- Purpose: fasten a thin rolled drum, the waist of a serving robot, to the top of the skirt below it.
- The drum is aluminium 5052, 1.5 mm thick, with an inside radius of 205.5 mm. This part is welded into it.
- It rests on the skirt's flat top. Six M4 cap screws, with 7 mm heads, go down through it on a radius of 189 mm, every 60° starting on the x axis, into nuts below the skirt.
- The waist is lowered over four hexagon spacers, 17 mm across flats, at (±118, ±136) mm from the centre. It must clear them all round.
- Hands and leads pass through the middle, so keep it open.
- Load: shoves against the waist, and its own weight.
- Indoors. Both parts are painted together after welding.
- 200 a year.

What is wanted is a flat flange that welds to thin aluminium and leaves the middle open. The same alloy as the drum, 5052, makes the weld simple, and a laser cuts the whole outline in one go. At 3 mm it is twice the drum's thickness, stiff enough to sit flat under six screws.

The outside radius is 205.4 mm, which leaves 0.1 mm for the weld gap. The opening's radius is 192 mm. The spacers' outermost corners reach 180 + 9.8 = 189.8 mm, so they pass with about 2 mm to spare.

That leaves a rim only 13.4 mm wide, and the screws at 189 mm would fall outside it. Each screw therefore gets a lug of 8 mm radius that reaches into the opening, with 5.75 mm of metal round its 4.5 mm hole. Fillets of 5 mm blend the lugs into the rim.

The model, in CadQuery:

```python
"""Waist ring."""

from math import cos, hypot, radians, sin
import cadquery as cq

CLEAR = {3: 3.4, 4: 4.5, 5: 5.5, 6: 6.6, 8: 9}  # ISO 273 clearance holes
SKIRT_MOUTH_R = 192
RING_SCREW_R, RING_SCREWS, RING_LUG_R = 189, 6, 8
WAIST_R = 207
WAIST_WALL = 1.5
WAIST_RING_T = 3
WELD_GAP = 0.1  # round the ring, which is dressed to its drum before welding


def ring(r, count, start=0):
    return [(r * cos(radians(start + 360 * k / count)), r * sin(radians(start + 360 * k / count))) for k in range(count)]


RING_HOLES = ring(RING_SCREW_R, RING_SCREWS)


def mouth():
    """The opening in the skirt's top and the waist's ring, with a lug for each screw."""
    lugs = cq.Workplane("XY").pushPoints(RING_HOLES).circle(RING_LUG_R).extrude(WAIST_RING_T)
    return (
        cq.Workplane("XY")
        .circle(SKIRT_MOUTH_R)
        .extrude(WAIST_RING_T)
        .cut(lugs)
        .edges("|Z")
        .filter(lambda e: hypot(e.Center().x, e.Center().y) > SKIRT_MOUTH_R - 0.1)
        .fillet(5)
    )


flange = (
    cq.Workplane("XY")
    .circle(WAIST_R - WAIST_WALL - WELD_GAP)
    .pushPoints(RING_HOLES)
    .circle(CLEAR[4] / 2)
    .extrude(WAIST_RING_T)
    .cut(mouth())
)

result = flange
```
